- One finger swings this lever through 60° to switch a magnetic base on or off.
- Datum: pivot axis; angles from the lever's own direction.
- It is fixed under a steel carrier disc, 45 mm across, with M3 threads on radius 16 mm at 0°, 120° and 240°.
- Through it pass three 12 mm magnets (radius 14 mm; 60°, 180°, 300°), a 10 mm thrust bearing on the axis and an M4 plunger (radius 18.5 mm, 145°). The magnets' flux must leave by their lower faces, not sideways into the carrier.
- It runs in a slot 3 mm high, inside a 47 mm bore.
- At each end of the swing a straight stop meets it, 8 mm beside its centre line and 22 to 29 mm out.
- It carries an 8 mm knob with an M3 thread, which must clear the stack's rear face, 30 mm behind the axis, at 30° to either side.
- Turning takes an estimated 40 N mm; the loose base slips at 1.2 N on the knob. Abuse: 100 N on the knob against a stop.
- 400 a year.

The finger must turn the rotor before it drags the loose base along. With the knob at radius 55 mm, 40 N mm takes 0.7 N, against 1.2 N for slipping. At the ends of the swing the knob stands 13.6 mm clear of the stack.

The sheet is stainless steel 304 because it is non-magnetic. Ordinary steel around the magnets would lead their flux straight into the carrier. It is laser cut, drilled and countersunk in a jig, then ground on both faces to 2.5 mm, which leaves 0.25 mm above and below in the slot.

The arm is 16 mm wide where it meets the stops, then tapers to a 5 mm neck. Under 100 N the neck sees 100 × 7 / (2.5 × 5² / 6) = 67 MPa. A 5 mm arm all the way to the stop would see about 250 MPa and bend for good.

The magnet holes are 12.5 mm and the bearing hole 10.5 mm. An open notch clears the plunger. All screw heads are countersunk from below, so they run clear of the sole.

The part in CadQuery (millimetres):

```python
"""Magnet lever."""

import math
import cadquery as cq


class Screw:
    """An ISO 4762 size with its holes."""

    def __init__(self, d, pitch, head, key, clear, bore):
        self.d = d
        self.pitch = pitch
        self.head = head
        self.key = key
        self.clear = clear
        self.bore = bore


M3 = Screw(3, 0.5, 5.5, 2.5, 3.4, 6)
M4 = Screw(4, 0.7, 7, 3, 4.5, 8)
SUNK_D = 6.72
MAGNETS = 3
MAGNET_D = 12
MAGNET_CIRCLE_R = 14
ROTOR_D = 45
ROTOR_SCREW_R = 16
LEVER_PLAY = 0.5
LEVER_T = 2.5
LEVER_NECK_W = 5
LEVER_R = 55
LEVER_W, LEVER_WIDE_TO, LEVER_NECK_FROM, LEVER_BLEND_R = 16, 32, 48, 1.5  # the arm widens to bear 100 N on its knob
LEVER_KNOB_D = 8
BEARING_D = 10
BEARING_SEAT_D = BEARING_D + LEVER_PLAY
PLUNGER_R = 18.5
PLUNGER_ANGLE = 145


def polar(radius, angle):
    return radius * math.cos(math.radians(angle)), radius * math.sin(math.radians(angle))


def ring(radius, start):
    return [polar(radius, start + 360 * k / MAGNETS) for k in range(MAGNETS)]


MAGNET_SEATS = ring(MAGNET_CIRCLE_R, 180)
ROTOR_SCREWS = ring(ROTOR_SCREW_R, 0)

flank = [(0, LEVER_W / 2), (LEVER_WIDE_TO, LEVER_W / 2), (LEVER_NECK_FROM, LEVER_NECK_W / 2), (LEVER_R, LEVER_NECK_W / 2)]
arm = cq.Workplane("XY").polyline([(x, -y) for x, y in flank] + flank[::-1]).close().extrude(LEVER_T)
knob = cq.Workplane("XY").center(LEVER_R, 0).circle(LEVER_KNOB_D / 2).extrude(LEVER_T)
bearing_seat = cq.Workplane("XY").circle(BEARING_SEAT_D / 2).extrude(LEVER_T)
notch = (  # notch for the plunger
    cq.Workplane("XY")
    .center(*polar(ROTOR_D / 2, PLUNGER_ANGLE))
    .slot2D(ROTOR_D - 2 * PLUNGER_R + M4.clear, M4.clear, PLUNGER_ANGLE)
    .extrude(LEVER_T)
)
magnet_seats = cq.Workplane("XY").pushPoints(MAGNET_SEATS).circle((MAGNET_D + LEVER_PLAY) / 2).extrude(LEVER_T)

lever = (
    cq.Workplane("XY")
    .circle(ROTOR_D / 2)
    .extrude(LEVER_T)
    .union(arm)
    .union(knob)
    .edges("|Z")
    .filter(lambda e: LEVER_WIDE_TO - 0.1 < e.Center().x < LEVER_R)
    .fillet(LEVER_BLEND_R)
    .cut(bearing_seat)
    .cut(notch)
    .cut(magnet_seats)
    .faces("<Z")
    .workplane(origin=(0, 0, 0))
    .pushPoints([*ROTOR_SCREWS, (LEVER_R, 0)])
    .cskHole(M3.clear, SUNK_D, 90)
)

result = lever
```
